- The plate between a robot's last reducer and the customer's tool.
- Datum: the reducer's output face, z = 0; the tool face is at z = 26.
- Tool side, to ISO 9409-1-160-11-M12: 200 outside, eleven M12 and one 12 mm pin hole on 160, centring recess of 100.
- Reducer side: 50 mm spigot, 4 high; ten M10 on 78. Behind the face the reducer's fixed nose is 168 across, from z = -2 to a step at z = -16, with a shaft seal at its front.
- A zeroing probe, at 45 degrees from the pin hole, looks for a notch at radius 94 and z = -8.
- Load: 210 kg, centred 200 ahead of the tool face and 200 off axis; 2.0 kNm at the drive's peak.
- Weld spatter and dust. 1,000 a year.

Tools are changed often, so the threads and the pin hole must not wear. That speaks for 42CrMo4 over aluminium. The piece is round with two hole circles, so it is turned, then drilled, tapped and reamed, and blackened.

The recess is 8 deep, which leaves 18 mm of plate. The ten screw heads sink 10 into it, so nothing stands in the tool's way and 8 mm stay under each head. Ten M10 of class 12.9, at about 48 kN each, hold 10 x 48 x 0.15 x 0.039 = 2.8 kNm by friction, against 2.0.

A skirt reaches 13 mm back over the reducer's nose with a gap of 2, and stops 3 short of the step behind it. It keeps spatter off the seal. The notch for the probe is in its outside, at radius 94.

The M12 threads are blind, 17 deep, and the drill's point leaves 2.4 mm of floor. Right through, they would let a tool screw that goes in more than 28 press on the fixed nose, 2 behind the plate, and jam the axis. One diameter of thread is enough in this steel, so tool screws go in 12 to 17, and one of the usual lengths, in steps of 5, always suits. A longer screw stops at the thread's end before it clamps the tool, so the drawing and the robot's manual are to give both limits.

The model, in FreeCAD:

```python
"""Tool flange."""

import math
import FreeCAD as App
import Part
from FreeCAD import Vector


class Holes:
    """Equal holes at points of a plane whose z points out of the metal."""

    def __init__(self, plane, points, d, depth, kind="through", counterbore=()):
        self.plane = plane
        self.points = points
        self.d = d
        self.depth = depth
        self.kind = kind  # or blind, tapped, reamed
        self.counterbore = counterbore  # diameter, depth

    @property
    def pitch(self):
        return COARSE[self.d]

    @property
    def drill(self):
        if self.kind == "tapped":
            return round(self.d - self.pitch, 2)
        if self.kind == "reamed":
            return self.d - (0.25 if self.d > 6 else 0.1)
        return self.d

    @property
    def drill_depth(self):
        return self.depth + (2 * self.pitch if self.kind == "tapped" else 2 if self.kind == "reamed" else 0)

    @property
    def point_depth(self):
        return self.drill_depth + 0.3 * self.drill

    def places(self):
        return [self.plane * App.Placement(Vector(x, y, 0), App.Rotation()) for x, y in self.points]


def polar(r, angle):
    return r * math.cos(math.radians(angle)), r * math.sin(math.radians(angle))


def ring(r, count, start=0):
    return [polar(r, start + 360 * k / count) for k in range(count)]


def radial(r, angle, z):
    """A plane on a cylinder about Z, looking out."""
    return App.Placement(Vector(*polar(r, angle), z), App.Rotation(Vector(0, 0, 1), Vector(*polar(1, angle), 0)))


def groove(r, floor, z, width):
    """The corners of a turned groove that starts at z."""
    return [(r, z), (floor, z), (floor, z + width), (r, z + width)]


COARSE = {3: 0.5, 4: 0.7, 5: 0.8, 6: 1, 8: 1.25, 10: 1.5, 12: 1.75, 16: 2, 20: 2.5}
CLEAR = {3: 3.4, 4: 4.5, 5: 5.5, 6: 6.6, 8: 9, 10: 11, 12: 13.5, 16: 17.5, 20: 22}  # ISO 273, medium
SINK = {6: 11, 8: 15, 10: 18, 12: 20, 16: 26, 20: 33}
LEAD = 0.5  # lead-in chamfer
SPIGOT = 4  # height of every spigot; its recess is 1 deeper
HAND = 240
A6_FRONT_R = 84
A6_SPIGOT_R = 25
A6_CARRIER_BOLTS = (10, ring(39, 10, 18))  # size, points
A6_X = 214
TOOL_R, TOOL_WAIST, TOOL_RECESS = 100, 94, (100, 8)  # ISO 9409-1-160-11-M12
TOOL_FACE = App.Placement(Vector(0, 0, HAND - A6_X), App.Rotation())
RECESS_FACE = App.Placement(Vector(0, 0, HAND - A6_X - TOOL_RECESS[1]), App.Rotation())
TOOL_THREAD = 17  # blind, so that no tool screw reaches the reducer's nose; tool screws go in 12 to 17
TOOL_HOLES = [
    Holes(TOOL_FACE, ring(80, 12)[1:], 12, TOOL_THREAD, "tapped"),
    Holes(TOOL_FACE, ring(80, 1), 12, 14, "reamed"),
    Holes(RECESS_FACE, A6_CARRIER_BOLTS[1], CLEAR[10], HAND - A6_X - TOOL_RECESS[1], counterbore=(SINK[10], 10)),
]
A6_GAUGE_ANGLE = 45
A6_NOTCH = Holes(radial(TOOL_WAIST, A6_GAUGE_ANGLE, -8), [(0, 0)], 6, 0.6, "blind")


def chamfered(profile):
    """A profile of (r, z) corners; a third number breaks that corner by so much."""
    points = []
    for before, here, after in zip(profile[-1:] + profile[:-1], profile, profile[1:] + profile[:1]):
        if len(here) == 2:
            points.append(here)
            continue
        for other in (before, after):
            share = here[2] / math.dist(here[:2], other[:2])
            points.append((here[0] + (other[0] - here[0]) * share, here[1] + (other[1] - here[1]) * share))
    return points


def turned(profile):
    """A profile of (r, z) corners revolved about Z."""
    points = [Vector(r, 0, z) for r, z in chamfered(profile)]
    outline = Part.Face(Part.makePolygon(points + points[:1]))
    return outline.revolve(Vector(0, 0, 0), Vector(0, 0, 1), 360)


def drill(part, *patterns):
    """Cuts the holes from the part; threads are plain, at their major diameter."""
    tools = []
    for h in patterns:
        profile = [(0, 0.5), (h.d / 2, 0.5)]
        if h.counterbore:
            profile = [(0, 0.5), (h.counterbore[0] / 2, 0.5), (h.counterbore[0] / 2, -h.counterbore[1]), (h.d / 2, -h.counterbore[1])]
        if h.kind == "through":
            profile += [(h.d / 2, -h.depth - 0.5), (0, -h.depth - 0.5)]
        else:
            if h.drill < h.d:
                profile += [(h.d / 2, -h.depth), (h.drill / 2, -h.depth)]
            profile += [(h.drill / 2, -h.drill_depth), (0, -h.point_depth)]
        hole = turned(profile)
        tools += [hole.transformed(place.toMatrix()) for place in h.places()]
    return part.cut(tools)


TOOL_T, TOOL_SKIRT = HAND - A6_X, 13
TOOL_FLANGE_PROFILE = [
    (0, SPIGOT + 1),
    (A6_SPIGOT_R, SPIGOT + 1),
    (A6_SPIGOT_R, 0, LEAD),
    (A6_FRONT_R + 2, 0),
    (A6_FRONT_R + 2, -TOOL_SKIRT, LEAD),
    (TOOL_WAIST, -TOOL_SKIRT, LEAD),
    (TOOL_WAIST, -2),
    (TOOL_R, -2, 1),
    *groove(TOOL_R, TOOL_R - 1.5, 5, 3),
    (TOOL_R, TOOL_T, 1.5),
    (TOOL_RECESS[0] / 2, TOOL_T, 1),
    (TOOL_RECESS[0] / 2, TOOL_T - TOOL_RECESS[1]),
    (0, TOOL_T - TOOL_RECESS[1]),
]

flange = drill(turned(TOOL_FLANGE_PROFILE), *TOOL_HOLES, A6_NOTCH)

result = flange
Part.show(result)
```
